For 800 machines a year I need the arm that holds the pipette tip. Everything is measured from its hinge pin, a centre-grooved one 4 mm across and 24 long, which is pressed into the arm and rests in open notches in two cheeks 17 apart.

The tip's axis is 22 forwards and its end 34.5 below the pin. The tip is 51 long, and its mouth sits 2 below the shoulder of a steel fitting. The fitting has a ringed shank, 4.28 across and 6.5 long, to press in from below. Air arrives on top through an elbow with a 5 mm long M5 thread and a 5 × 1 O-ring.

A steel thumb screw, head 12 across, stops the arm 34 behind the pin and 14.5 below it. A magnet of 4 × 3 should draw the arm onto the screw.

If the tip strikes, the arm must swing up at about 1 N, so keep it light. A post stands 46 in front, up to 21 above the pin. Alcohol is used for wiping.

Light, wipeable and good for a press fit: I mill the arm from acetal plate. In profile it is a nose, a leg and a heel, about 1,530 mm². At 16.4 wide that is 35 g, with 0.3 mm free at each cheek.

The fitting's shoulder has to be 34.5 short of 53, so the nose's underside is 18.5 above the pin. The nose ends 43 forwards, 3 mm before the post, and is 13.5 thick. That takes 6.5 mm of shank and 6.5 of thread end to end. A single 4.2 mm bore serves both: it is the tapping size for M5 and grips the shank by 0.08 mm. A seat 0.8 deep squeezes the O-ring by a fifth.

The heel's rear face is at 34 and reaches 17 below the pin, so the screw's head has a flat to meet. The magnet is pressed in there, 12.5 below the pin and sunk by 0.5, so that the plastic and not the magnet takes the contact.

CAD program (FreeCAD, mm):

```python
"""Arm. The origin is the middle of the hinge pin; x runs along the pin, y to the rear and z up.

Only WELL_Y, PIVOT_Y and PIN_Y are counted from other points of the machine; they give FITTING_Y, the tip's axis from the pin.
"""

import math

import FreeCAD as App
import Part
from FreeCAD import Vector

PITCH = {2.5: 0.45, 3: 0.5, 4: 0.7, 5: 0.8, 6: 1}
LEAD_IN = 0.4  # chamfer at the mouth of a seat
WELL_Y = -83  # the line that the tip serves
MAGNET_GRIP = 0.04
PIVOT_Y = 44
PIN_Y = -105
PIN_D = 4
ARM_W, ARM_EDGE_R = 16.4, 1
NOSE_Y, NOSE_Z = -43, (18.5, 32)
LEG_Y, KNEE_Z = (-10, 8), -5
HEEL_Y, HEEL_Z = 34, (-17, 1)
ARM_BACK_R, ARM_INSIDE_R, ARM_CORNER_R = 8, 3.2, 1.5
HEEL_MAGNET, HEEL_MAGNET_Z, HEEL_MAGNET_SUNK = (4, 3), -12.5, 0.5  # it draws the heel onto the thumb screw with about 20 N mm; the tube pulls with 4 at most
FITTING_Y = WELL_Y - PIVOT_Y - PIN_Y
ELBOW_THREAD = 5
ELBOW_TAP_DEEP = 6.5
SEAL_SEAT = (7.4, 0.8)

DOWN = Vector(0, 0, -1)


def extent(span):
    return span[1] - span[0]


def rounded(points, radii):
    """The face inside a polygon whose corners are rounded, each with its own radius."""
    arcs = []
    for k, p in enumerate(points):
        a = (points[k - 1] - p).normalize()
        b = (points[(k + 1) % len(points)] - p).normalize()
        half = a.getAngle(b) / 2
        reach = radii[k] / math.tan(half)
        middle = p + (a + b).normalize() * (radii[k] / math.sin(half) - radii[k])
        arcs.append((p + a * reach, middle, p + b * reach))
    edges = []
    for k, (start, middle, end) in enumerate(arcs):
        edges.append(Part.Arc(start, middle, end).toShape())
        edges.append(Part.LineSegment(end, arcs[(k + 1) % len(arcs)][0]).toShape())
    return Part.Face(Part.Wire(edges))


def tapped(d, thread, drilled, mouth):
    """The cutters of a tapped hole, going down from its mouth: the thread, and the tapping drill's hole to its own depth."""
    return [
        Part.makeCylinder(d / 2, thread, mouth, DOWN),
        Part.makeCylinder((d - PITCH[d]) / 2, drilled, mouth, DOWN),
    ]


def arm_side():
    """The arm from the side: nose, leg and heel."""
    outline = [(NOSE_Y, NOSE_Z[0]), (LEG_Y[0], NOSE_Z[0]), (LEG_Y[0], KNEE_Z), (HEEL_Y, HEEL_Z[0]), (HEEL_Y, HEEL_Z[1]), (LEG_Y[1], HEEL_Z[1]), (LEG_Y[1], NOSE_Z[1]), (NOSE_Y, NOSE_Z[1])]
    radii = [ARM_CORNER_R] * len(outline)
    radii[1] = radii[5] = ARM_INSIDE_R
    radii[6] = ARM_BACK_R
    return rounded([Vector(0, y, z) for y, z in outline], radii)


HEEL_POCKET = Vector(0, HEEL_Y, HEEL_MAGNET_Z)  # in the arm

arm = arm_side().translated(Vector(-ARM_W / 2, 0, 0)).extrude(Vector(ARM_W, 0, 0))
rims = [e for e in arm.Edges if abs(abs(e.CenterOfMass.x) - ARM_W / 2) < 1e-4]
arm = arm.makeFillet(ARM_EDGE_R, rims)

pin_mouth = Vector(ARM_W / 2, 0, 0)
sink_r = PIN_D / 2 + LEAD_IN
cutters = [
    Part.makeCylinder(PIN_D / 2, ARM_W, pin_mouth, Vector(-1, 0, 0)),
    Part.makeCone(sink_r, 0, sink_r, pin_mouth, Vector(-1, 0, 0)),
]

# air passage, tapped for the elbow
fitting = Vector(0, FITTING_Y, NOSE_Z[1])
cutters += tapped(ELBOW_THREAD, ELBOW_TAP_DEEP, extent(NOSE_Z), fitting)
cutters.append(Part.makeCylinder(SEAL_SEAT[0] / 2, SEAL_SEAT[1], fitting, DOWN))

cutters.append(Part.makeCylinder(HEEL_MAGNET[0] / 2 - MAGNET_GRIP, HEEL_MAGNET[1] + HEEL_MAGNET_SUNK, HEEL_POCKET, Vector(0, -1, 0)))

for cutter in cutters:
    arm = arm.cut(cutter)

result = arm
Part.show(result)
```
